Each arm of a quadcopter needs a soft foot under its motor that also shields the arm's end. 40,000 a year.

Datum: motor axis at the arm's underside, x outward. The arm is 5 mm thick. Half its outline runs through (-13.6, 4.75), (-7.6, 10.7), (-3.4, 9.5), (-1.6, 7.7), (1.6, 7.7), (3.6, 9.6), (8, 10.7), (10.4, 8.9), (19.3, 6.8) and (26.9, 0), with rounded corners; the other half mirrors it. A window lies on the centre line from x = 9.7 to 20.1.

Four M3×10 screws with 5.7 mm heads come up from below at 45° to the arm, on a 16 or 19 mm circle, and need 3 mm of thread in the motor above the arm. A shaft clip turns in the middle. The belly hangs 5 mm below the datum and must clear flat ground by 5 mm. The foot must stay on before the motor is fitted.

The belly needs at least 10 mm of foot below the arm. I give it 11 mm: a 2 mm floor under the pad and a 9 mm boss, which leaves 6 mm of clearance. The material is TPU of about 95 Shore A, moulded, since it has to absorb landings and stretch over the arm.

A rim about 2 mm thick and 4.2 mm high follows the arm's outline 0.1 mm tight. A ring inside it bites 0.3 mm, so the guard holds by itself until the motor screws clamp it. The rim slopes away toward the shank.

Screws 10 mm long pass 2 mm of floor and 5 mm of arm and leave the 3 mm asked for. Their heads sit in pockets 6 mm wide, well above the ground. A central well, 7 mm wide and 7.5 mm deep, gives the shaft clip room. A second well cores out the heel, and the arm's window continues through the guard.

The screws press on a soft floor, so they go in snug with thread locker.

The model, in build123d:

```python
"""Motor guard."""

import math
from build123d import *

M3_CLEAR = 3.2
LEAD_IN = 0.3
DRAFT = 0.6  # degrees, on the moulded pieces
MARK_DEPTH = 0.15  # ejector pin marks
BOSS_H = 9
GUARD_FLOOR = 2
RIM_H, RIM_T = 4.2, 2
GUARD_GRIP, RING_GRIP, RING_Z = 0.1, 0.3, 2.6  # the rim is tight on the pad, and a ring inside it bites deeper
GUARD_END = -17.6
RIM_RAMP = 5.5
LEDGE_R = 0.6
POCKET_W = 6  # for M3 screw heads
DISH_D, DISH_DEPTH = 8, 0.6
LAND_MARK_X, LAND_MARK_D = 7, 3.6
SHAFT_WELL_D, SHAFT_WELL_DEPTH = 7, 7.5  # room for the clip of the motor shaft
HEEL_WELL_X, HEEL_WELL_D, HEEL_WELL_DEPTH = -10, 4, 6.5  # cores out the heel
WELL_DRAFT = 5
BOSS_BASE = [(-15.8, 5.3, 0.5), (-12.6, 6, 2), (-8, 9, 2), (-2.2, 7.8, 2), (2.2, 7.8, 2), (8, 9.3, 2), (11, 8.6, 4), (19.3, 6.8, 25), (26.6, 0, 1)]
BOSS_LAND = [(-11.3, 1.3, 0.3), (-9.6, 2.7, 1), (-7, 3.6, 1), (-2, 4.4, 1), (2, 4.4, 1), (7, 3.6, 1), (8.6, 3.1, 1), (10.2, 2, 2), (11.2, 0, 0.6)]
Z_ARM = BOSS_H + GUARD_FLOOR
NECK_W, SHANK_W = 9.5, 11.4
PAD = [(-13.6, NECK_W / 2, 8), (-7.6, 10.7, 2.2), (-3.4, 9.5, 3), (-1.6, 7.7, 2.5), (1.6, 7.7, 2.5), (3.6, 9.6, 3), (8, 10.7, 2.2), (10.4, 8.9, 3), (19.3, 6.8, 28), (26.9, 0, 1.1)]
MOTOR_PATTERN = (16, 19)  # standard M3 motor bases, measured across opposite holes
TIP_WINDOW = [(9.3, 0, 1.1), (12.3, 3.4, 1.1), (19, 2, 1.5), (20.3, 0, 1.1)]
ON_BASE = (Align.CENTER, Align.CENTER, Align.MIN)


def flipped(corners, sx=1, sy=1):
    return [(sx * x, sy * y, r) for x, y, r in corners]


def whole(half):
    """Both sides of an outline that is symmetric about the X axis."""
    return half + [c for c in flipped(half, sy=-1)[::-1] if c[1]]


def outline(corners):
    """A polygon with rounded corners, as lines and tangent arcs."""
    if sum(a[0] * b[1] - a[1] * b[0] for a, b in zip(corners, corners[1:] + corners[:1])) < 0:
        corners = corners[::-1]
    points, edges, ends = [Vector(x, y) for x, y, _ in corners], [], []
    for before, at, after, (*_, radius) in zip(points[-1:] + points, points, points[1:] + points[:1], corners):
        back, on = (before - at).normalized(), (after - at).normalized()
        run = radius / math.tan(math.radians(back.get_angle(on)) / 2)
        ends.append((at + back * run, at + on * run))
        if radius:
            edges.append(Edge.make_tangent_arc(at + back * run, -back, at + on * run))
    edges += [Edge.make_line(a[1], b[0]) for a, b in zip(ends, ends[1:] + ends[:1])]
    face = Face(Wire(edges))
    return face if face.normal_at().Z > 0 else -face


def motor_slots(width):
    """Four radial slots that take both motor patterns."""
    near, far = (across / 2 for across in MOTOR_PATTERN)
    with BuildSketch() as sketch:
        with PolarLocations((near + far) / 2, 4, start_angle=45):
            SlotCenterToCenter(far - near, width)
    return sketch.sketch


def pad_edge(grow, end):
    """The motor pad's outline, grown all round and cut off square on the shank."""
    with BuildSketch() as sketch:
        add(outline(whole([(2 * GUARD_END, NECK_W / 2, 0), *PAD])))
        offset(amount=grow)
        split(bisect_by=Plane.YZ.offset(end))
    return sketch.sketch


def guard_tray():
    """The guard's tray before the pad's pocket is sunk; z = 0 is the underside of the arm."""
    with BuildPart() as tray:
        with BuildSketch(Plane.XY.offset(RIM_H)):
            add(pad_edge(RIM_T, GUARD_END))
        extrude(amount=-(RIM_H + GUARD_FLOOR), taper=DRAFT)
    return tray.part


def guard_wells():
    """Two wells in the boss, under the arm."""
    with BuildPart() as wells:
        for x, d, depth in ((0, SHAFT_WELL_D, SHAFT_WELL_DEPTH), (HEEL_WELL_X, HEEL_WELL_D, HEEL_WELL_DEPTH)):
            with BuildSketch():
                with Locations((x, 0)):
                    Circle(d / 2)
            extrude(amount=-depth, taper=WELL_DRAFT)
    return wells.part


with BuildPart() as guard:
    add(guard_tray())
    fillet([edge for edge in guard.edges().group_by(Axis.Z)[0] if edge.center().X > GUARD_END + LEAD_IN], LEDGE_R)
    with BuildSketch(Plane.XY.offset(-GUARD_FLOOR)):
        add(outline(whole(BOSS_BASE)))
    with BuildSketch(Plane.XY.offset(-Z_ARM)):
        add(outline(whole(BOSS_LAND)))
    loft(ruled=True)
    # Pocket for the pad; the ring has a ramp below and a lead-in above, and the rim runs out toward the shank
    extrude(pad_edge(-RING_GRIP, GUARD_END - 1), amount=RIM_H, mode=Mode.SUBTRACT)
    extrude(pad_edge(-GUARD_GRIP, GUARD_END - 1), amount=RING_Z, mode=Mode.SUBTRACT)
    for z, grow, rise in ((RING_Z, -GUARD_GRIP, RING_GRIP), (RIM_H, LEAD_IN, -(LEAD_IN + RING_GRIP + GUARD_GRIP))):
        with BuildSketch(Plane.XY.offset(z)):
            add(pad_edge(grow, GUARD_END - 1))
        extrude(amount=rise, taper=45, mode=Mode.SUBTRACT)
    with BuildSketch(Plane.XZ):
        with BuildLine():
            RadiusArc((GUARD_END, 1), (GUARD_END + RIM_RAMP, RIM_H), 1.5 * RIM_RAMP)
            Polyline((GUARD_END + RIM_RAMP, RIM_H), (GUARD_END - 1, RIM_H), (GUARD_END - 1, 1), (GUARD_END, 1))
        make_face()
    extrude(amount=SHANK_W + RIM_T, both=True, mode=Mode.SUBTRACT)
    # Screw pockets, slots and window
    with BuildSketch(Plane.XY.offset(-GUARD_FLOOR)):
        add(motor_slots(POCKET_W))
    extrude(amount=-BOSS_H, taper=-DRAFT, mode=Mode.SUBTRACT)
    extrude(motor_slots(M3_CLEAR), amount=-GUARD_FLOOR, mode=Mode.SUBTRACT)
    extrude(outline(whole(TIP_WINDOW)), amount=-Z_ARM, taper=-DRAFT, mode=Mode.SUBTRACT)
    add(guard_wells(), mode=Mode.SUBTRACT)
    # Dish and ejector marks in the land
    dish_r = (DISH_D**2 / 4 + DISH_DEPTH**2) / (2 * DISH_DEPTH)
    with Locations(Location((0, 0, DISH_DEPTH - dish_r - Z_ARM), (90, 0, 0))):
        Sphere(dish_r, mode=Mode.SUBTRACT)
    with Locations((LAND_MARK_X, 0, -Z_ARM), (-LAND_MARK_X, 0, -Z_ARM)):
        Cylinder(LAND_MARK_D / 2, MARK_DEPTH, align=ON_BASE, mode=Mode.SUBTRACT)

result = guard.part
```
